This part clamps a window pane to the outside of a cabinet door and is the only piece of the window's fixing that the weather and passers-by can reach.

- The opening in the 1.5 mm door is 175 x 90 mm; measure from its middle. The view must stay free.
- The pane is 223 x 138 mm. A foam gasket behind it, as large as the pane and open like the door, pushes outwards with 15 kPa.
- The door has four 5 mm holes, at 99.5 mm left and right and 57 mm above and below. At each, a sleeve with a 4.3 mm bore holds frame and door 5 mm apart.
- The foam is squeezed by 1 mm, and most of that must remain at the corners.
- Nothing may be undone from outside while the door is locked.
- Outdoors, -40 to +40 °C, no paint.
- One per cabinet, 200 a year.

With the door locked, no screw head may be within reach. So the frame carries four M4 clinch studs, pressed into 4 mm holes, which pass through sleeves and door to nuts inside.

It is a flat ring, laser cut from stainless 304 and tumbled, since people touch its edges. It needs no paint and no tool of its own. Outside it matches the pane, 223 x 138 mm, and inside the opening, so the rim is 24 mm wide and the studs sit in its middle.

The studs are at the middle of each side, which leaves the corners to the frame's own stiffness. The foam pushes with 15 kPa x 24 mm = 0.36 N/mm. If the 99.5 mm from a stud to the corner were a free arm of 24 x 3 mm, it would bend 0.36 x 99.5⁴ / (8 x 200,000 x 54) = 0.4 mm. The neighbouring side helps to hold the corner, so 3 mm sheet keeps most of the 1 mm squeeze.

CAD program (CadQuery, mm):

```python
"""Window frame. Its four clinch studs pass through their sleeves and the door."""

import cadquery as cq

PLATE_T = 3
CORNER_R = 4
OPENING_R = 3
STUD_D = 4
WINDOW_W = 175
WINDOW_H = 90
WINDOW_STUD_OUT = 12
WINDOW_RIM = 24
WINDOW_STUDS = [(s * (WINDOW_W / 2 + WINDOW_STUD_OUT), 0) for s in (-1, 1)] + [(0, s * (WINDOW_H / 2 + WINDOW_STUD_OUT)) for s in (-1, 1)]
w = WINDOW_W
h = WINDOW_H
rim = WINDOW_RIM
t = PLATE_T
holes = WINDOW_STUDS
hole_d = STUD_D

opening = cq.Workplane("XY").rect(w, h).extrude(t).edges("|Z").fillet(OPENING_R)

result = (
    cq.Workplane("XY")
    .rect(w + 2 * rim, h + 2 * rim)
    .extrude(t)
    .edges("|Z")
    .fillet(CORNER_R)
    .cut(opening)
    .cut(cq.Workplane("XY").pushPoints(holes).circle(hole_d / 2).extrude(t))
)
```
